The head is the sealed tube of a collimator. Positions are along its axis, from the post's axis, positive to the rear.

- Post: 35 mm tube below, saddled for a 38 mm cylinder.
- Objective cell, -43 to -21: thread 33 × 0.75 on its first 4.5 mm, then 31.2 mm diameter. O-ring 28.3 × 1.78 on a 28.5 mm groove centred at -32.6. Moves 1 mm each way; a 4 mm lock ring on the same thread sits in front.
- Reticle cell, 25 mm diameter, 41 to 51: slides 0.5 mm sideways under four M3 screws at 46. Slots across its front face lead gas out to its four flats, 21.5 mm across, and so past it. Behind it, a ring 27 × 0.75, 4 mm long, bored 23 mm, which leaves the flats open.
- Rear cap: seats at 69.5; thread 30 × 0.75 from 61.5 to 65.7; O-ring 31.47 × 1.78 on a 31.5 mm land.
- Purge valve with 5/16-32 stud, 8.5 mm long; M3 bleed screw. Nitrogen at 0.5 bar must cross the reticle.
- Sun and rain on the lens; front end no further than -75.
- 300 a year.

Almost everything here is concentric, so I turn it from 6061 bar, boring from both ends, and weld it to the post. Two bores set the seals: 31.3 mm in front and 34.3 mm at the rear each leave 1.4 mm for a 1.78 mm cord, a squeeze of 21%. Each has a lead-in so the ring isn't cut.

The reticle cell gets a shoulder at 41 and a 26.2 mm bore, which gives it 0.6 mm of room each way. Ahead of that shoulder the bore narrows to 18 mm. The thick wall there leaves 9 mm of thread under the valve's spot face, enough for the 8.5 mm stud.

The valve sits at 27, clear of the post, and the bleed port at 58, so gas has to pass the reticle. The front seal bore ends at -18, just outside the post's footprint. The tube runs on to -63 as a hood against sun and rain.

The model, in OpenSCAD:

```openscad
// Head.

$fn = 96;
eps = 0.1;

EDGE = 0.3; // broken edges
HEAD_D = 38;
FRONT = -63;
REAR = 69.5;
HOOD_D = 34;
HOOD_END = -48;
CELL_THREAD = 33;
CELL_THREAD_END = -37.5;
RELIEF_W = 1.5;
RELIEF_OVER = 0.4;
SEAL_BORE = 31.3; // size 024 O-ring
SEAL_END = -18;
LEAD_IN = 1;
LEAD_IN_D = 32.2;
MAIN_BORE = 25;
MAIN_END = 8;
BAFFLE_D = 18;
SHOULDER = 41;
RETICLE_BORE = 26.2;
RING_THREAD = 27;
RING_THREAD_END = 49.5;
BLEED_BORE = 29.2;
BLEED_END = 56;
CAP_THREAD = 30;
CAP_THREAD_END = 60.5;
GLAND_D = 34.3; // size 026 O-ring
GLAND_L = 2.5;
GLAND_LEAD = 0.5;
SET_X = 46;
SET_D = 3;
SET_ANGLES = [0, 90, 180, 270];
PORT_SEAT = 18; // spot faces, from the axis
BLEED_X = 58;
BLEED_ANGLE = 120;
BLEED_D = 3;
BLEED_SPOT = 8;
VALVE_X = 27;
VALVE_ANGLE = 158;
VALVE_SPOT = 10;
PORT_THREAD = 7.94;

r = HEAD_D / 2;
relief = (CELL_THREAD + RELIEF_OVER) / 2;
gland = REAR - GLAND_L;
mouth = CELL_THREAD_END + RELIEF_W;

// A place on the head, its z pointing outward.
module radial(x, angle, r) {
    translate([x, 0, 0]) rotate([angle, 0, 0]) translate([0, 0, r]) children();
}

// A hole down from z = 0.
module hole(d, depth) {
    translate([0, 0, -depth]) cylinder(d = d, h = depth + eps);
}

// A port down to the axis, with its spot face.
module port(d, spot) {
    hole(d, r);
    hole(spot, r - PORT_SEAT);
}

// The turned body; points are [radius, x].
module body() {
    rotate([0, 90, 0]) rotate_extrude() polygon([
        [HOOD_D / 2 + EDGE, FRONT], [HOOD_D / 2, FRONT + EDGE],
        [HOOD_D / 2, HOOD_END], [CELL_THREAD / 2, HOOD_END],
        [CELL_THREAD / 2, CELL_THREAD_END], [relief, CELL_THREAD_END], [relief, mouth],
        [LEAD_IN_D / 2, mouth], [SEAL_BORE / 2, mouth + LEAD_IN], [SEAL_BORE / 2, SEAL_END],
        [MAIN_BORE / 2, SEAL_END], [MAIN_BORE / 2, MAIN_END],
        [BAFFLE_D / 2, MAIN_END], [BAFFLE_D / 2, SHOULDER],
        [RETICLE_BORE / 2, SHOULDER], [RETICLE_BORE / 2, RING_THREAD_END],
        [RING_THREAD / 2, RING_THREAD_END], [RING_THREAD / 2, BLEED_END],
        [BLEED_BORE / 2, BLEED_END], [BLEED_BORE / 2, CAP_THREAD_END],
        [CAP_THREAD / 2, CAP_THREAD_END], [CAP_THREAD / 2, gland], [GLAND_D / 2, gland],
        [GLAND_D / 2, REAR - GLAND_LEAD], [GLAND_D / 2 + GLAND_LEAD, REAR],
        [r - EDGE, REAR], [r, REAR - EDGE],
        [r, FRONT + EDGE], [r - EDGE, FRONT],
    ]);
}

module head() {
    difference() {
        body();
        for (angle = SET_ANGLES)
            radial(SET_X, angle, r) hole(SET_D, r / 2);
        radial(BLEED_X, BLEED_ANGLE, r) port(BLEED_D, BLEED_SPOT);
        radial(VALVE_X, VALVE_ANGLE, r) port(PORT_THREAD, VALVE_SPOT);
    }
}

head();
```
